Carries the neck of a drinking-water valve out through a wall lining, holds the stem in and houses its seal. Heights from the top of the body's neck:

- Neck: 17 mm outside, tapped M14 × 1, 9 deep, with a 14.5 mm counterbore 1.6 deep. A high-strength anaerobic for drinking water seals and locks this joint.
- Stem: 9 mm, widening to 10 mm from 24.5 up. Its 12.7 mm collar tops out at −8.15 under a 1.0 mm thrust washer, needs 0.15 play, and pushes up with 322 N. It must never pass.
- Seal: PTFE ring 13 mm outside, 4.7 high; washer 12.8 × 0.8; M14 × 1 nut reaching 10.5 below its 2.5 mm head, with 1 mm of take-up.
- Handle underside at 47.5.
- Lining face at up to 25.5, with a 25 mm hole; a spanner must hold this part in front of it.
- 41 bar; tightening 15 N m; 150 N sideways at 49.
- 60,000 a year.

The lower spigot is M14 × 1 and 7 mm long, run to a 17 mm shoulder on the neck. Its end sits at −7, which gives the collar its 0.15 mm of play. The 10.2 mm bore overlaps the collar by 1.25 mm a side.

The weakest place is the thread relief, 12.6 mm outside: 150 N × 50.5 mm / 112 mm³ = 68 MPa. Tightening loads it more: 15 N m / (0.2 × 14 mm) = 5.4 kN, or 125 MPa over 43 mm². That keeps the shoulder shut under the knock, so the relief takes only about a third of the 68 MPa. Half the torque twists it as well, with 7.5 N m / 224 mm³ = 33 MPa. Together that is √(148² + 3 × 33²) = 159 MPa, against some 170 MPa at which forged C46500 yields. It holds with little to spare, so 15 N m is the most it may get.

The top is at 42.5. With the nut's 1 mm gap and 2.5 mm head, that leaves 1.5 mm under the handle. The seal box is 15 mm deep, threaded for 8.5 mm, and ring and washer lie in the plain 13 mm part below. An 18 mm hexagon, 6 mm high, starts 11 mm in front of the lining and passes the hole at 20.8 mm over its corners.

The part is wetted, so it is lead-free brass C46500, forged lying down with its hexagon. Bore, box and box thread are cut in one chucking, so the seal runs true to the stem.

CAD program (CadQuery, mm):

```python
"""Extension."""

from math import cos, radians, tan
import cadquery as cq

HEX_CHAMFER = 30  # on a hexagon's corners, from the diameter of its face
PITCH, LEAD, RELIEF, RELIEF_DEPTH = 1.0, 0.6, 1.5, 0.7  # all fine threads, their chamfers and reliefs
NECK_D = 17.0
NECK_THREAD = 14.0
NECK_CORE = NECK_THREAD - PITCH
EXT_L = 42.5
EXT_AF = 18.0
EXT_HEX = 6.0
EXT_FACE = 19.0
JOINT_EDGE = 0.2
EXT_SPIGOT, EXT_BORE = 7.0, 10.2
BOX_DEPTH, BOX_THREAD_L = 15.0, 8.5  # packing box; packing and washer lie in its plain part


def spigot(length):
    """(r, z) up the outside of an M14 x 1 spigot, from its tip to the shoulder at z = 0."""
    r, root = NECK_THREAD / 2, NECK_THREAD / 2 - RELIEF_DEPTH
    return [(r - LEAD, -length), (r, LEAD - length), (r, -RELIEF), (root, -RELIEF), (root, 0)]


def hexagon(across, height, bottom, top):
    """A hexagon on z = 0, its corners chamfered from the diameters of its bottom and top faces."""
    outer = 0.6 * across
    low, high = ((outer - face / 2) * tan(radians(HEX_CHAMFER)) for face in (bottom, top))
    envelope = (
        cq.Workplane("XZ")
        .polyline([(0, 0), (bottom / 2, 0), (outer, low), (outer, height - high), (top / 2, height), (0, height)])
        .close()
        .revolve(360, (0, 0, 0), (0, 1, 0))
    )
    return cq.Workplane("XY").polygon(6, across / cos(radians(30))).extrude(height).intersect(envelope)


extension = (
    cq.Workplane("XZ")
    .polyline([(0, -EXT_SPIGOT), *spigot(EXT_SPIGOT), (NECK_D / 2 - JOINT_EDGE, 0), (NECK_D / 2, JOINT_EDGE),
               (NECK_D / 2, EXT_L), (0, EXT_L)])
    .close()
    .revolve(360, (0, 0, 0), (0, 1, 0))
    .union(hexagon(EXT_AF, EXT_HEX, NECK_D, EXT_FACE).translate((0, 0, EXT_L - EXT_HEX)))
)
extension = (
    extension
    .faces(">Z").workplane(origin=(0, 0, 0))
    .cboreHole(NECK_CORE, NECK_THREAD, BOX_THREAD_L, BOX_DEPTH)
    .faces("<Z").workplane(origin=(0, 0, 0))
    .cskHole(EXT_BORE, EXT_BORE + 2 * JOINT_EDGE, 90)
)

result = extension
```
